- Right wall of a rope balancer's drive, locating three shafts.
- Datum: lower front corner, before its 18 mm chamfer; y back, z up. Outline, flush with a cover: 335 × 384 mm, nothing behind y 170 below z 153 but a 45 mm radius in the inside corner.
- Cover pillars: M5 at (13, 28), (13, 314), (166, 314), (160, 122), (322, 268).
- Centre body, inside: M6 at y 39/173, z 170/375; 5 mm dowels at (114, 378), (176, 218).
- Drum housing at (96, 286): 56 mm spigot 7.8 long, four M5 on 66. Countershaft housing at (96, 205): 43 mm spigot, four M5 on 53; brake round it, 22 N m: three M5 on 108, and its lead inward through a 10 mm hole at (111, 154). Bearings below 1 kN.
- Roller bearing 22 × 7 at (143, 333), pushed inward by a spring.
- Motor, 104 mm across, 10.5 kg, crosses the plate at (113, 54) and comes out downward; mount M6 at (32, 30), (32, 80), (76, 121), (130, 121).
- Supply, 50 W of heat: M4 at y 228/308, z 178/308. Filter: M4 at y 232/292, z 345. Earth screw: M4 at (312, 364).
- Sealed case, 2 mm sheet: on the inner face behind y 182, its outside at z 161, z 382 and y 332.
- 500 yearly.

Shaft centres matter most here: drum and countershaft are geared together 81 mm apart. The plate is a laser-cut blank of 8 mm 6061-T6, with every seat and hole milled in one set-up, so the centres don't depend on re-clamping. Aluminium also carries the supply's heat away.

Eight millimetres take the 7.8 mm spigots, and a 7 mm deep roller seat that leaves a 1 mm lip for the spring to push against.

The upper dowel has a round hole. The lower one has a slot of 6 × 5.02 mm pointing at it, so a small error in dowel spacing doesn't stop the plate going on, yet it can't turn.

Below z 110 everything behind y 44 is cut away. The motor's top lies at about z 106, so it passes and drops out freely.

A 5 mm deep rebate lets the rear case's edge and its seal into the inner face. The supply's holes are plain, so its screws go in from outside. Eight holes open into the sealed case: the supply's four, the filter's two, the earth screw's and that of the pillar at (322, 268). What is screwed into them is set with sealant.

The model, in FreeCAD:

```python
"""Right plate, lying with its inner face up at z = 0. From the brief's datum, x runs forward (x = -y) and y is the brief's z."""

import math
import FreeCAD as App
import Part
from FreeCAD import Vector

CLEAR = {3: 3.4, 4: 4.5, 5: 5.5, 6: 6.6, 8: 9, 10: 11, 12: 13}
B608 = (8, 22, 7)
SLIP = 0.02
SEAT = 0.015  # in the housing: a standing outer ring slides, H7
LEAD = 0.5  # lead-in chamfer


def polar(radius, angle, about=(0, 0)):
    return (about[0] + radius * math.cos(math.radians(angle)), about[1] + radius * math.sin(math.radians(angle)))


def heading(start, end):
    return math.degrees(math.atan2(end[1] - start[1], end[0] - start[0]))


def bolt_circle(diameter, count, first, about=(0, 0)):
    return [polar(diameter / 2, first + k * 360 / count, about) for k in range(count)]


PLATE_T = 8
HEIGHT, DEPTH, LEG, NOTCH_Z, NOTCH_R, CORNER, CORNER_R = 384, 335, 170, 153, 45, 18, 12
COVER_SCREWS = [(13, 314), (13, 28), (166, 314), (160, 122), (322, 268)]
FRONT = 30
BACK = 182
FLOOR = 161
PORTS = [(y, z) for y in (FRONT + 9, BACK - 9) for z in (FLOOR + 9, HEIGHT - 9)]
DOWELS = [(114, 378), (176, 218)]
DOWEL = (5, 16)
DOWEL_SLOT = (DOWEL[0] + 1, DOWEL[0] + SLIP)  # in each plate the lower dowel lies in a slot that points at the upper one
CASE_T, CASE_R, CASE_BACK, CASE_TOP = 2, 4, DEPTH - 3, HEIGHT - 2
FOAM_W = 5
FOAM_GAP = 2
SEAL_LOW = FLOOR + CASE_T + FOAM_GAP
SEAL_BACK = CASE_BACK - CASE_T - FOAM_GAP
SEAL_TOP = CASE_TOP - CASE_T - FOAM_GAP
AXIS_Y = 96
COUNTER_Z = 205
MODULE = 1.5
PINION_TEETH = 18
GEAR_TEETH = 90
DRUM_Z = COUNTER_Z + MODULE * (PINION_TEETH + GEAR_TEETH) / 2
DRUM_AT = (AXIS_Y, DRUM_Z)
COUNTER_AT = (AXIS_Y, COUNTER_Z)
MOTOR_NOTCH = (44, 110, 20)
MOUNT_SCREWS = [(32, 30), (32, 80), (76, 121), (130, 121)]  # clear of the belt from the motor to the countershaft
BRAKE_CIRCLE = 108
BRAKE_HOLE = (111, 154)
CABLE_HOLE = 10
BRAKE_SCREWS = bolt_circle(BRAKE_CIRCLE, 3, 270, COUNTER_AT)
B6204 = (20, 47, 14)
B6202 = (15, 35, 11)
DRUM_HOUSING, COUNTER_HOUSING = (B6204, 56, 76, 66), (B6202, 43, 64, 53)  # bearing, spigot, flange, screw circle
ROLLER_OFF = 66.5
ROLLER_ANGLE = 45
ROLLER_AT = polar(ROLLER_OFF, ROLLER_ANGLE, DRUM_AT)
SUPPLY_AT = (268, 243)
SUPPLY_HOLES = [(y, z) for y in (-40, 40) for z in (-65, 65)]
FILTER_AT, FILTER_HOLES, EARTH_AT = (262, 345), (-30, 30), (312, 364)


def rounded(points):
    """A polygon through (x, y) or (x, y, corner radius)."""
    corners = []
    for before, p, after in zip(points[-1:] + points[:-1], points, points[1:] + points[:1]):
        corner = Vector(p[0], p[1], 0)
        if len(p) > 2 and p[2] > 0:
            back = (Vector(before[0], before[1], 0) - corner).normalize()
            ahead = (Vector(after[0], after[1], 0) - corner).normalize()
            half = back.getAngle(ahead) / 2
            reach = p[2] / math.tan(half)
            middle = corner + (back + ahead).normalize() * (p[2] / math.sin(half) - p[2])
            corners.append((corner + back * reach, middle, corner + ahead * reach))
        else:
            corners.append((corner, None, corner))
    edges = []
    for (start, middle, end), following in zip(corners, corners[1:] + corners[:1]):
        if middle is not None:
            edges.append(Part.Arc(start, middle, end).toShape())
        edges.append(Part.LineSegment(end, following[0]).toShape())
    return Part.Face(Part.Wire(edges))


def drill(shape, places, diameter, depth):
    for x, y in places:
        shape = shape.cut(Part.makeCylinder(diameter / 2, depth, Vector(x, y, -depth)))
    return shape


SIDE = [(0, HEIGHT, CORNER_R), (0, CORNER, CORNER_R), (CORNER, 0, CORNER_R), (LEG - CORNER, 0, CORNER_R), (LEG, CORNER, CORNER_R),
        (LEG, NOTCH_Z, NOTCH_R), (DEPTH, NOTCH_Z, CORNER_R), (DEPTH, HEIGHT, CORNER_R)]


def beside(centre, points):
    return [(centre[0] + p[0], centre[1] + p[1]) for p in points]


def seen(*points):
    """Points of the body's side view, as seen from inside."""
    return [(-p[0], *p[1:]) for p in points]


PLATE_SEATS = [(DRUM_HOUSING[1], DRUM_AT, PLATE_T), (COUNTER_HOUSING[1], COUNTER_AT, PLATE_T), (B608[1] + SEAT, ROLLER_AT, B608[2])]  # diameter, centre, depth


def plate_holes():
    """Through holes of a side plate: (diameter, tapped, centres)."""
    threads = COVER_SCREWS + bolt_circle(DRUM_HOUSING[3], 4, 45, DRUM_AT) + bolt_circle(COUNTER_HOUSING[3], 4, 45, COUNTER_AT)
    return [(CLEAR[6], False, PORTS), (CABLE_HOLE, False, [BRAKE_HOLE]), (CLEAR[4], False, beside(SUPPLY_AT, SUPPLY_HOLES)), (6, True, MOUNT_SCREWS),
            (5, True, threads + BRAKE_SCREWS), (4, True, beside(FILTER_AT, [(y, 0) for y in FILTER_HOLES]) + [EARTH_AT])]


def plate_blank():
    front, top, radius = MOTOR_NOTCH
    down = Vector(0, 0, -PLATE_T)
    blank = rounded(seen(*SIDE)).extrude(down)
    blank = blank.cut(rounded(seen((front, -1), (DEPTH, -1), (DEPTH, top), (front, top, radius))).extrude(down))
    corners = seen((front, 0), (LEG, top))
    edges = [e for e in blank.Edges
             if any(math.hypot(e.CenterOfMass.x - x, e.CenterOfMass.y - y) < 0.5 for x, y in corners)]
    return blank.makeFillet(3, edges)


def slot(length, width):
    r = width / 2
    reach = length / 2 - r
    return Part.Face(Part.Wire([
        Part.LineSegment(Vector(-reach, -r, 0), Vector(reach, -r, 0)).toShape(),
        Part.Arc(Vector(reach, -r, 0), Vector(reach + r, 0, 0), Vector(reach, r, 0)).toShape(),
        Part.LineSegment(Vector(reach, r, 0), Vector(-reach, r, 0)).toShape(),
        Part.Arc(Vector(-reach, r, 0), Vector(-reach - r, 0, 0), Vector(-reach, -r, 0)).toShape(),
    ]))


SEAL_WAY = [(SEAL_BACK, SEAL_TOP, CASE_R - FOAM_GAP), (SEAL_BACK, SEAL_LOW, CASE_R - FOAM_GAP)]
REBATE = [(y, z, 3.5) for y, z in ((BACK - 4, SEAL_LOW), (BACK - 4, SEAL_LOW - 8), (DEPTH + 3, SEAL_LOW - 8), (DEPTH + 3, HEIGHT + 4), (BACK - 4, HEIGHT + 4), (BACK - 4, SEAL_TOP))] + SEAL_WAY

plate = plate_blank()
plate = plate.cut(rounded(seen(*REBATE)).extrude(Vector(0, 0, -FOAM_W)))  # for the rear case
for diameter, centre, depth in PLATE_SEATS:
    plate = drill(plate, seen(centre), diameter, depth)
    x, y = seen(centre)[0]
    plate = plate.cut(Part.makeCone(diameter / 2 + LEAD, diameter / 2, LEAD, Vector(x, y, 0), Vector(0, 0, -1)))
plate = drill(plate, seen(ROLLER_AT), B608[1] - 4, PLATE_T)
upper, lower = seen(*DOWELS)
plate = drill(plate, [upper], DOWEL[0], PLATE_T)
dowel_slot = slot(*DOWEL_SLOT).extrude(Vector(0, 0, -PLATE_T))
dowel_slot.Placement = App.Placement(Vector(lower[0], lower[1], 0), App.Rotation(Vector(0, 0, 1), heading(lower, upper)))
plate = plate.cut(dowel_slot)
for diameter, _, centres in plate_holes():
    plate = drill(plate, seen(*centres), diameter, PLATE_T)

result = plate
Part.show(result)
```
